- Purpose: the frame round the mouth of a flat vacuum case, to which a removable bonnet is screwed.
- Datum: centre of the mouth; x is the long way, z the short way.
- Case end: 304, 142 × 33 mm outside with 2 mm corners, 136 × 27 mm inside. It needs a vacuum-tight joint made in a furnace.
- Bonnet: 178 × 76 mm. Its O-ring, 3.5 mm cord, lies on a 149 × 40 mm track with 10 mm corners. A raised register of 139.6 × 27.6 mm with 3.2 mm corners, 2.8 mm high, enters the mouth.
- Twelve M6 screws reach 6.5 mm past the joint face: at x = 0, ±34 and ±68 with z = ±31.75 mm, and at x = ±84 with z = 0.
- The bonnet must come off without prying on the sealing face.
- A mechanism that fills the case's room passes through.
- 150 °C bake-out; 400 a year.

I mill it from 304 plate to the bonnet's outline, 8 mm thick. That holds the screws' 6.5 mm of thread, and the holes go right through, so they trap nothing.

The case enters a socket 5 mm deep with 0.1 mm all round, which the braze fills. Slanted reliefs in the four corners, 3 mm wide and 1.5 mm deep, hold the filler metal. Below the socket a 3 mm lip stops the case.

The throat through this lip is 140 × 28 mm with 3.2 mm corners. It is larger than the case's room, so the mechanism does not catch, and it leaves the bonnet's register 0.2 mm on each side. The O-ring's track stays 4 mm or more outside it, on unbroken metal.

Two more M6 holes, at opposite ends 16 mm beside the end screws, take jacking screws that push the bonnet off. All tapped holes lie outside the seal and are countersunk on both faces.

The model, in CadQuery:

```python
"""Body flange.

Here the short way is y; z runs through the thickness, from the case's side at 0 to the bonnet's joint face at 8.
"""

import math

import cadquery as cq

DEBURR = 0.2  # edge break on the tapped holes
CASE_W = 142
CASE_T = 33
CASE_EDGE_R = 2
BONNET_W, BONNET_H, BONNET_CORNER_R, EDGE_BREAK = 178, 76, 1.5, 0.5
FLANGE_T = 8
SCREW_PITCH, SCREW_ROW, SCREW_END_X, JACK_OFFSET = 34, 31.75, 84, 16
M6 = 6
SOCKET_DEPTH, SOCKET_GAP = 5, 0.1  # the gap is filled with braze all round
RELIEF_W, RELIEF_L, RELIEF_DEPTH = 3, 2.5, 1.5
THROAT_W, THROAT_H, THROAT_R = 140, 28, 3.2
LEAD_IN = 0.3
QUARTERS = [(1, 1), (-1, 1), (-1, -1), (1, -1)]
BONNET_SCREWS = [(k * SCREW_PITCH, s * SCREW_ROW) for k in range(-2, 3) for s in (1, -1)] + [(s * SCREW_END_X, 0) for s in (1, -1)]
JACK_HOLES = [(s * SCREW_END_X, -s * JACK_OFFSET) for s in (1, -1)]


def rounded_block(width, height, radius, depth):
    """A block on the XY plane with rounded upright edges."""
    return cq.Workplane("XY").rect(width, height).extrude(depth).edges("|Z").fillet(radius)


def relief_slot(sx, sy):
    """The slanted relief in one corner of the case's socket."""
    middle = (RELIEF_L - RELIEF_W / 2) / 2
    length = (RELIEF_L + RELIEF_W / 2) * math.sqrt(2)
    return (
        cq.Workplane("XY")
        .center(sx * (CASE_W / 2 + middle), sy * (CASE_T / 2 + middle))
        .slot2D(length + RELIEF_W, RELIEF_W, 45 * sx * sy)
        .extrude(RELIEF_DEPTH)
    )


def case_socket():
    return rounded_block(CASE_W + 2 * SOCKET_GAP, CASE_T + 2 * SOCKET_GAP, CASE_EDGE_R + SOCKET_GAP, SOCKET_DEPTH)


flange = (
    rounded_block(BONNET_W, BONNET_H, BONNET_CORNER_R, FLANGE_T)
    .faces("|Z")
    .edges()
    .chamfer(EDGE_BREAK)
    .cut(case_socket())
)
for sx, sy in QUARTERS:  # the reliefs hold the filler; the lap under them is unbroken
    flange = flange.cut(relief_slot(sx, sy))
flange = flange.cut(rounded_block(THROAT_W, THROAT_H, THROAT_R, FLANGE_T))

mouths = [flange.faces(end).val().innerWires()[0] for end in ("<Z", ">Z")]
flange = flange.newObject([e for mouth in mouths for e in mouth.Edges()]).chamfer(LEAD_IN)

flange = (
    flange.faces(">Z")
    .workplane(origin=(0, 0, 0))
    .pushPoints(BONNET_SCREWS + JACK_HOLES)
    .hole(M6)
    .edges("%CIRCLE")
    .filter(lambda e: abs(2 * e.radius() - M6) < 0.001)
    .chamfer(DEBURR)
)

result = flange
```
